This part ends the swing of a rock breaker's post at 85 degrees to one side; a machine has one for each side, so 80 are needed a year. Measured from the swing axis, the base's front wall stands 200 mm behind it, two horizontal shelves leave a gap of 110 mm in front of that wall, and the post's flat side runs parallel to the post's middle plane, 110 mm from it. The post arrives slowly and then leans on the stop with about 30 kN, at some 195 mm to the side of the axis, in dust and rain.

At 85° the post's side lies almost parallel to the front wall, so a block between the two is squeezed, not bent. A plate standing on edge does this with no machining. It is plasma-cut from 40 mm S355, welded to the wall and both shelves, and painted.

The plate fills the 110 mm gap and reaches 106.6 mm forward from the wall. That puts its inner front edge, 195 mm from the middle, exactly on the post's side at 85°: (110 − 195 cos 85°) / sin 85° = 93.4 mm behind the axis. The nose is 60 mm high, so the load gives 30,000 / (60 × 40) = 12.5 MPa through it. The contact starts on one edge, which will bed in slightly. Above and below, the outline slopes back to 60 mm from the wall.

CAD program (FreeCAD, mm):

```python
"""Swing stop. x = 0 is the wall's front face, 200 behind the swing axis, and the post is toward -x; y runs up from the lower shelf, z through the plate's thickness."""

import math
import FreeCAD as App
import Part
from FreeCAD import Vector

SWING_REACH = 85  # degrees to each side
BASE_X = (200, 1080)
SHELF_T = 40
SHELF_Z = (425, 575, 850, 1000)
SWING_STOP_Y = 215
POST_INNER = 80
POST_T = 30


def polar(r, degrees):
    return r * math.cos(math.radians(degrees)), r * math.sin(math.radians(degrees))


height, (cos, sin) = SHELF_Z[1] - SHELF_Z[0] - SHELF_T, polar(1, SWING_REACH)
tip = round((POST_INNER + POST_T - (SWING_STOP_Y - SHELF_T / 2) * cos) / sin - BASE_X[0], 1)
corners = [(0, 0), (0, height), (-60, height), (tip, height - 25), (tip, 25), (-60, 0)]
outline = Part.makePolygon([Vector(x, y, 0) for x, y in corners + corners[:1]])
stop = Part.Face(outline).extrude(Vector(0, 0, SHELF_T))

result = stop
Part.show(result)
```
